Nine push caps of one shape go into each rack console, four on its deck and five on its screen lid, so 2,000 units call for 18,000 a year. A cap sits on a tact switch's round stem, 3.5 mm in diameter, which moves 0.25 mm at 1.6 N. Measured from the stem's tip: on the deck the panel's face is 1 mm above and its underside 1.5 mm below, and the switch's body begins 4.5 mm below. On the lid, the film's face is 0.5 mm above the tip and the panel's underside 1.2 mm below. The round openings are 9.3 mm. When shut, the lid leaves 2.2 mm above the deck's face. A cap that works loose must not fall out.

Small, coloured and needed in thousands, the cap is an ABS moulding.

Its bore is 3.42 mm for the 3.5 mm stem, so it holds by 0.08 mm of press, over a depth of 3.1 mm. That leaves 1.4 mm to the switch's body, plenty for 0.25 mm of travel. The top is 1.8 mm thick and stands 0.8 mm above the deck's face or 1.3 mm above the lid's film: easy to find, and still 1.4 mm below the closed lid.

The body is 8.5 mm across, with 0.4 mm of play all round in its opening. A press fit can loosen, so a brim of 10.5 mm, 1 mm thick, stays behind the panel. Even with the cap pushed fully to one side, the brim still overlaps the far edge by 0.2 mm. The top edge is rounded 1 mm for the finger.

CAD program (CadQuery, mm):

```python
"""Button. Its open end is at z = 0 and its top faces +z; the stem's tip comes at z = 3.1."""

import cadquery as cq

BUTTON_D = 8.5
BUTTON_BRIM = 10.5
BUTTON_H = 4.9
BUTTON_BORE = 3.1

button = (
    cq.Workplane("XZ")
    .polyline([
        (0, 0),
        (BUTTON_D / 2, 0),
        (BUTTON_D / 2 - 0.08, BUTTON_H),
        (0, BUTTON_H),
    ])
    .close()
    .revolve(360, (0, 0, 0), (0, 1, 0))
    .faces(">Z")
    .edges()
    .fillet(1)
)
brim = cq.Workplane("XY").circle(BUTTON_BRIM / 2).extrude(1)  # keeps it behind its panel
bore = cq.Workplane("XY").circle(1.71).extrude(BUTTON_BORE)  # grips the switch's 3.5 stem

result = button.union(brim).cut(bore)
```
